Nine wires leave a motor through a notch in the edge of its rear cover, and something must hold them and fill the notch.

- Cover wall 2 mm thick. Notch 14 wide and 12 deep, open at the cover's edge, which is the datum. The motor housing's flat end closes it. Behind the wall is a pocket 22.6 wide.
- Three power wires, 1.7 mm across, 3 apart, 2 from the datum. They are already soldered inside the motor when the cover slides on.
- Six signal wires, 1.3 mm across, 2.2 apart, 9.8 from the datum. They are threaded before their ends are soldered.
- Pulls on the wires must not reach the solder joints.
- Up to 85 °C, with grass dust and traces of grease. Full sealing isn't needed.
- 1,500 pieces a year.

Nitrile rubber grips the wires and stands grease and 85 °C. The piece is moulded, with pins for the wire holes and side cores for the groove that straddles the wall.

The body is 14.4 × 12.4 mm, 0.2 oversize on every side, so the closing housing squeezes it tight in the notch. A lip 1.2 mm thick on each side of the wall overlaps the notch by 1.1 mm at both flanks and takes a pull in either direction.

The holes are 0.25 mm smaller than their wires, 1.45 and 1.05, and hold them by friction. The signal holes are closed rings. The power wires can't be threaded, so a 1 mm slit runs from each of their holes to the open edge, and the grommet slips over them as the cover goes on. The slits leave small gaps, acceptable where full sealing isn't asked for.

By itself the grommet doesn't keep pulls off the solder joints. Rubber with a modulus of 4 MPa presses on the wires with 0.5 to 0.6 MPa over 4.4 mm of length. At a friction of 0.5 that holds about 6 N on a signal wire and 4 N on a power wire, whose ring is slit, while a tug by hand is easily 30 N. So the pulls must be taken outside the motor, by a rubber-lined P-clip 10 mm wide that is screwed to the cover and holds all nine wires, with slack between clip and grommet. The wires make a bundle about 5 mm across. Closed on it with 150 N, which an M3 screw gives easily, the clip presses them with 150 / (5 × 10) = 3 MPa. At a friction of only 0.3 between the wires that holds π × 1.3 × 10 × 3 × 0.3 = 37 N on a signal wire, and more on a power wire. The clip must be small enough that its ends still stand apart then, or the screw presses them together instead of the wires.

The clip and its thread are asked of the cover's designer: M3, 6 mm deep, in the side next to the notch's, 10 mm from the datum and 7.5 mm off that side's middle, toward the notch, where the cover is solid. The grommet needs no change for it. The cover has neither so far, and no motor should leave without them: a tug would still reach the solder joints.

The part in build123d (millimetres):

```python
"""Grommet. Origin at the middle of the notch on the wall's inner face; z points out of the motor, y along the axis.

The cover's edge, the datum, is at y = -6. Sizes that end in _AT are counted along the axis from the gearmotor's
mounting face; there the cover's edge is REAR_SHIELD_AT, 155.
"""

from build123d import *

MOTOR_AT = 100
FRAME = 42  # NEMA 17: pilot 22, 4 x M3 on a square of 31
FRONT_SHIELD_L, HOUSING_L = 11, 44
HOUSING_AT = MOTOR_AT + FRONT_SHIELD_L
REAR_SHIELD_AT = HOUSING_AT + HOUSING_L
SIGNAL_WIRES = 6
SIGNAL_D = 1.3
SIGNAL_PITCH = 2.2
SIGNAL_AT = 164.8
PHASE_D, PHASE_PITCH, PHASE_AT = 1.7, 3, 157
PHASE_SLIT_W = 1  # the grommet slips over the soldered phase leads as the shield closes
POCKET_X = (-19, -10)
POCKET_END_AT = 167
NOTCH_W = 14
GROMMET_LIP_W, GROMMET_LIP_T, GROMMET_EDGE_R = 16.2, 1.2, 0.5  # a lip on each side of the wall
GROMMET_WALL = FRAME / 2 + POCKET_X[0]
GROMMET_SQUEEZE, WIRE_GRIP = 0.2, 0.25  # oversize on each side, and undersize of the holes, which grip the wires lightly; the pulls need a clip on the cover
BASE = (Align.CENTER, Align.CENTER, Align.MIN)


def row(count, pitch):
    return [(k - (count - 1) / 2) * pitch for k in range(count)]


height = POCKET_END_AT - REAR_SHIELD_AT + 2 * GROMMET_SQUEEZE
middle = (POCKET_END_AT + REAR_SHIELD_AT) / 2
with BuildPart() as grommet:
    Box(NOTCH_W + 2 * GROMMET_SQUEEZE, height, GROMMET_WALL, align=BASE)
    with Locations((0, 0, -GROMMET_LIP_T), (0, 0, GROMMET_WALL)):
        Box(GROMMET_LIP_W, height, GROMMET_LIP_T, align=BASE)
    fillet(grommet.faces().sort_by(Axis.Z)[-1].edges(), GROMMET_EDGE_R)
    with Locations(*[(x, PHASE_AT - middle) for x in row(3, PHASE_PITCH)]):
        Hole((PHASE_D - WIRE_GRIP) / 2)
        Box(PHASE_SLIT_W, height, height, align=(Align.CENTER, Align.MAX, Align.CENTER), mode=Mode.SUBTRACT)
    with Locations(*[(x, SIGNAL_AT - middle) for x in row(SIGNAL_WIRES, SIGNAL_PITCH)]):
        Hole((SIGNAL_D - WIRE_GRIP) / 2)

result = grommet.part
```
